Six nuts, please, each linking a leg's lifting screw to the lever that it moves.

The screw is steel, M4 x 0.7 right-hand, and lies level, 16 mm above the lever's pivot. The lever is 7075-T6 aluminium, 8 mm thick, and tilts 10 degrees either side of upright. Near its top is an eye 7 mm wide, lengthened by 0.7 mm along the lever, so that the nut can slide as the lever tilts. A slit 4.5 mm wide through the middle of the lever's thickness lets the screw pass.

The nut must turn freely in the eye, stay within the lever's thickness, and be easy to line up with the screw once it is in place.

The standing load is 61 N along the screw, with 117 N at most. Movement is slow, with grease, in a dry room. Some wear is expected, and it should fall on this part and not on the screw.

A nut that tilts and slides in its eye wants to be a short cylinder with the thread through its side. Phosphor bronze suits greased sliding on steel and wears before the screw does.

I turn it to 6.95 mm, which gives 0.05 mm of play in the eye, and to 8 mm long, flush with the lever. Small 0.3 mm chamfers help it in. Once the screw is through it, it can't leave the eye, so it needs no clip.

The M4 thread crosses the full diameter, nearly ten turns. At 61 N those flanks see about 1.4 MPa. That is low for bronze. In the eye, the slit and the chamfers leave 2.9 mm of length in contact. The eye's sides are flat there, so the nut touches along a line, with 61 / 2.9 = 21 N on each millimetre. For bronze on aluminium the contact modulus is about 48,900 MPa, and the peak pressure is sqrt(21 x 48,900 / (pi x 3.475)) = 307 MPa, or 425 MPa at 117 N. Yielding starts at about 1.7 times the yield strength, so the bronze needs 425 / 1.7 = 250 MPa. Hard-drawn bar has that, but cast bronze may not, so I turn the nut from hard-drawn bar.

One end has a screwdriver slot, 1.5 mm wide and 0.8 mm deep, square to the thread. It turns the barrel until the hole faces the screw.

CAD program (CadQuery, mm):

```python
"""Barrel nut. Rocks in the lever's eye, greased like its thread."""

import cadquery as cq

LEAD_IN = 0.3
SCREW_D = 4
BARREL_D, BARREL_PLAY, BARREL_SLOT = 7, 0.05, (1.5, 0.8)  # the screw's nut, and a screwdriver's slot to line it up by
SHANK_D = 8

barrel = (
    cq.Workplane("XY")
    .cylinder(SHANK_D, (BARREL_D - BARREL_PLAY) / 2)
    .edges("%CIRCLE")
    .chamfer(LEAD_IN)
)
screw_hole = cq.Workplane("YZ").circle(SCREW_D / 2).extrude(BARREL_D, both=True)  # M4
slot = (
    cq.Workplane("XY", origin=(0, 0, SHANK_D / 2))
    .rect(BARREL_SLOT[0], BARREL_D)
    .extrude(-BARREL_SLOT[1])
)

result = barrel.cut(screw_hole).cut(slot)
```
